Two inductive switches tell a press line whether a gripper is open or closed. I want the target that they see. It rides on the end of an 8 mm steel pin that moves sideways by 21.5 mm.

Datum is the centre of the pin's end face in the closed position. The pin has an M3 thread there, 6 mm deep. A fixed cover lies from 0.2 to 2.7 mm above the end face, with a slot 6 mm wide along the travel. The switches' faces are 11.9 mm above the end face, and they sense to 2 mm. Their sensing spots lie on the line of travel, 3 mm beyond the closed position and 20.5 mm toward the open one. "Closed" must come in the last 1 mm of stroke, "open" in the last 5 mm. There is 8 mm free on one side of the line of travel. On the other, the heads of the switches' fixing screws stand 2.5 mm proud of the switches' faces and leave 5.75 mm. The target goes on after the cover. 800 a year, among oil and steel dust.

An inductive switch sees steel best, and the target is round, so I turn it from free-cutting bar and blacken it. A round target also needs no alignment when its screw is tightened.

It is 10.9 mm long, which leaves 1 mm to the switches, half of their range. The disc is 8 mm across. Its edge is then 4 mm from the axis and reaches the first spot with 1 mm of stroke left, and the second with 5 mm left. The spots are 23.5 mm apart, so it can never cover both. The disc is 3 mm thick.

Below it a 5 mm stem passes the 6 mm slot with 0.5 mm on each side. One M3 × 16 countersunk screw runs through the middle and takes 5.1 mm of the pin's thread. Its head sits inside the disc, so nothing stands up toward the switches.

CAD program (OpenSCAD, mm):

```openscad
// Flag. z = 0 lies on the cross pin's end.

$fn = 96;

BODY_W = 50;
SIDE = BODY_W / 2;
COVER_T = 2.5;
COVER_Y = SIDE - COVER_T - 0.2;  // the cover's inner face, from the gripper's middle; its outer face lies 0.2 below the gripper's side
CROSS_PIN_L = 2 * COVER_Y - 0.4;
BOX_D = 24.5;
BOX_FLOOR = 5;
SENSOR_T = 6.5;
CARRIER_T = 4;
CARRIER_BACK = -SIDE - BOX_D + BOX_FLOOR;
SENSOR_BACK = CARRIER_BACK + CARRIER_T;
FLAG_STEM = 5;
FLAG_D = 8;
FLAG_T = 3;
FLAG_AIR = 1;
FLAG_FACE = SENSOR_BACK + SENSOR_T + FLAG_AIR;
FLAG_L = -FLAG_FACE - CROSS_PIN_L / 2;
CLEAR_3 = 3.4;     // clearance hole for M3
SUNK_HEAD = 2.24;  // ISO 10642 head over diameter
eps = 0.01;

// A through hole down from z = 0, with a 90 degree mouth of that diameter.
module drilled(d, depth, mouth) {
    rotate_extrude()
        polygon([
            [0, eps],
            [0, -depth - eps],
            [d / 2, -depth - eps],
            [d / 2, (d - mouth) / 2],
            [mouth / 2 + eps, eps]
        ]);
}

difference() {
    union() {
        cylinder(d = FLAG_STEM, h = FLAG_L);
        translate([0, 0, FLAG_L - FLAG_T])
            cylinder(d = FLAG_D, h = FLAG_T);
    }
    translate([0, 0, FLAG_L])
        drilled(CLEAR_3, FLAG_L, 3 * SUNK_HEAD);
}
```
